- Keeps rain out of the electronics room in an outdoor charging station's head, between a rear housing and a front panel.
- Datum: middle of the room's lower edge; X right, Y up.
- The room's outline is 176 mm wide, straight to Y 343 and arched to Y 368. A side box widens it to X 158 between Y 183 and 268. The housing's wall lies 3 mm thick inside this line.
- Flat faces of moulded plastic on both sides; hard stops hold them 2 mm apart.
- Outward, a kerb stands 4.5 mm from the line along the room's sides and top. Round the box, the flange ends 2 mm from the line.
- The panel's screws pass inside the outline, and have their own seals.
- The panel is opened only for repair. -30 to 50 °C.
- 4,000 pieces a year.

With the gap fixed at 2 mm, the free thickness sets the squeeze. Foam of 3 mm is compressed by 1 / 3 = 33%: enough to follow moulded faces that aren't quite flat, yet soft enough for plastic flanges. It is closed-cell, so it doesn't soak up water.

The gasket is one closed loop, cut from sheet with a steel-rule die. The middle of the sheet is wasted, but there is no joint that could leak.

The band runs from 3 mm inside the outline to 3 mm outside it, so it covers the end of the wall and part of the flange. That leaves 1.5 mm to the kerb, where the foam can spread. Round the side box it reaches only 2 mm outward, to the flange's edge.

The screws lie inside the loop, so it needs no holes and stays equally wide beside them.

The model, in CadQuery:

```python
"""Housing gasket."""

import cadquery as cq

WALL = 3
ROOM_HALF = 88
ROOM_H = 343
ROOM_ARCH = 25
GASKET_FREE = 3
EAR_X = 158
EAR_Y0 = 183
EAR_Y1 = 268
EAR_FLANGE = 2


def rect(x0, x1, y0, y1, r):
    return (
        cq.Workplane("XY")
        .center((x0 + x1) / 2, (y0 + y1) / 2)
        .rect(x1 - x0, y1 - y0)
        .extrude(GASKET_FREE)
        .edges("|Z")
        .fillet(r)
    )


def head_outline(grow, ear):
    """The sealed room with its arched top, grown by grow, and its side box, grown by ear."""
    x = ROOM_HALF + grow
    room = (
        cq.Workplane("XY")
        .moveTo(-x, ROOM_H + grow * 0.6)
        .lineTo(-x, -grow)
        .lineTo(x, -grow)
        .lineTo(x, ROOM_H + grow * 0.6)
        .threePointArc((0, ROOM_H + ROOM_ARCH + grow), (-x, ROOM_H + grow * 0.6))
        .close()
        .extrude(GASKET_FREE)
    )
    room = room.edges("|Z").edges(">Y").fillet(10 + grow)
    room = room.edges("|Z").edges("<Y").fillet(max(2 + grow, 1.5))
    return room.union(ear_outline(ear))


def ear_outline(grow):
    return rect(70, EAR_X + grow, EAR_Y0 - grow, EAR_Y1 + grow, 5 + grow)


gasket = head_outline(WALL, EAR_FLANGE).cut(head_outline(-WALL, -WALL))

result = gasket
```
